Two ribs stiffen the lift carriage of a pipe handling arm, where a cantilever beam is bolted to the carriage's upright front plate, 25.4 mm thick, whose windows leave a solid band at least 180 mm high at each rib; we need 24 a year. Taking the plate's rear face as datum and heights from the beam's centre, the ribs sit 290 mm above and below, between side plates 739.7 mm apart that are welded to the front plate in the corners, while a fixed mast passes 127 mm behind the datum. The beam's 350 kN·m pulls or presses with about 540 kN at each bolt row, seven M24 bolts of class 8.8 set 90 mm apart, 325 mm up and down, mostly through the outer bolts 100 mm in from the side plates, and all of it works in salt air.

The rib has to carry each bolt row's force sideways into the side plates without touching the mast. Each side plate takes half of 540 kN. An outermost bolt's proof load is 212 kN, so at least 58 kN falls to the next one, 190 mm in, and together they bend the rib with 32.2 kN·m. A rib 25.4 mm thick and 115 mm deep, counted with a 180 mm strip of the front plate, has a section modulus of about 122,000 mm³, so it sees roughly 264 MPa. S355 plate of this thickness yields at 345 MPa and bears that. The sum loads the outermost bolts as far as they go; whatever more the inner ones take bends the rib more, and if all seven pulled alike it would see 58 kN·m and 477 MPa, which is past yield, so this spot needs a strain gauge at the proof load, and that load is put on in steps.

A depth of 115 mm leaves 12 mm to the mast. The rib fills the width between the side plates and is welded along three edges. Its two front corners are cut off by 15 mm to clear the welds where front and side plates meet. It is a plain outline, plasma-cut, with no machining, and painted with the carriage.

CAD program (CadQuery, mm):

```python
"""Carriage rib, lying flat about z = 0, its own middle. y runs back towards the mast; the front plate's rear face is at y = 1910.8."""

import cadquery as cq

T25 = 25.4
WAY_T10 = 9.1
SHIM = 1.9
MAST_IN = 225
MAST_RAIL = (101.6, 41.275)
PAD_WAY = (WAY_T10, 31.75)
BEAM_ROOT = 1860
FRONT_Y = BEAM_ROOT + T25
PAD_T = 31.75
PAD_PLAY = 0.5
CARRIAGE_IN = MAST_IN + MAST_RAIL[0] + PAD_WAY[0] + PAD_PLAY + PAD_T + SHIM
CARRIAGE_RIB_D = 115

back = FRONT_Y + T25

result = (
    cq.Workplane("XY", origin=(0, back, 0))
    .box(2 * CARRIAGE_IN, CARRIAGE_RIB_D, T25, centered=(True, False, True))
    .edges("|Z")
    .edges("<Y")
    .chamfer(15)
)
```
